A radiometer that measures only direct sunlight looks through a tube with stops in it. Four identical pieces, stacked end to end, form the front stop and keep stray light off the detector.

- The tube's bore is 32 mm.
- The stack fills the 92 mm between the receiver's stop, which has a 4.8 mm hole, and the front cap, which presses on it.
- The foremost opening sets the view: half angle 2.5°, slope angle 1°, both measured from the receiver's stop.
- Six 3 mm air holes on a 25 mm circle in the receiver's stop must stay open toward the window.
- Light from outside the view must be absorbed.
- The tube is dry inside, −30 to +60 °C.
- 800 a year.

The view fixes the opening. Over 92 mm, a half angle of 2.5° asks for 2 × 92 × tan 2.5° = 8.0 mm, and the slope angle then comes to atan(1.6 / 92) = 1.0°. The other three stops can have the same hole, because the beam is nowhere wider than at the front.

Each piece is a cup, 23 mm long, so that stop and distance piece are one and the stack needs no fastening. The stop is at the cup's front end; that puts the foremost one at the full 92 mm. Outside it is 31.9 mm, a sliding fit. Inside it is 29 mm, which clears the air holes' outer edge at 28 mm.

The cups are turned from 6061 bar and anodised black. The stop is 1 mm thick, not a knife edge, so its small rim relies on the black finish too.

The model, in OpenSCAD:

```openscad
// Baffle.

$fn = 96;

LOOSE = 0.1;
OPTIC_BORE = 32;
BAFFLE_L = 23;
BAFFLE_HOLE = 8;

STOP_OUTSIDE = OPTIC_BORE - LOOSE;
STOP_INSIDE = OPTIC_BORE - 3;
END_T = 1;
CHAMFER = 0.3;

module half_section() {
    polygon([
        [BAFFLE_HOLE / 2, BAFFLE_L],
        [STOP_OUTSIDE / 2 - CHAMFER, BAFFLE_L],
        [STOP_OUTSIDE / 2, BAFFLE_L - CHAMFER],
        [STOP_OUTSIDE / 2, CHAMFER],
        [STOP_OUTSIDE / 2 - CHAMFER, 0],
        [STOP_INSIDE / 2, 0],
        [STOP_INSIDE / 2, BAFFLE_L - END_T],
        [BAFFLE_HOLE / 2, BAFFLE_L - END_T]
    ]);
}

rotate_extrude() half_section();
```
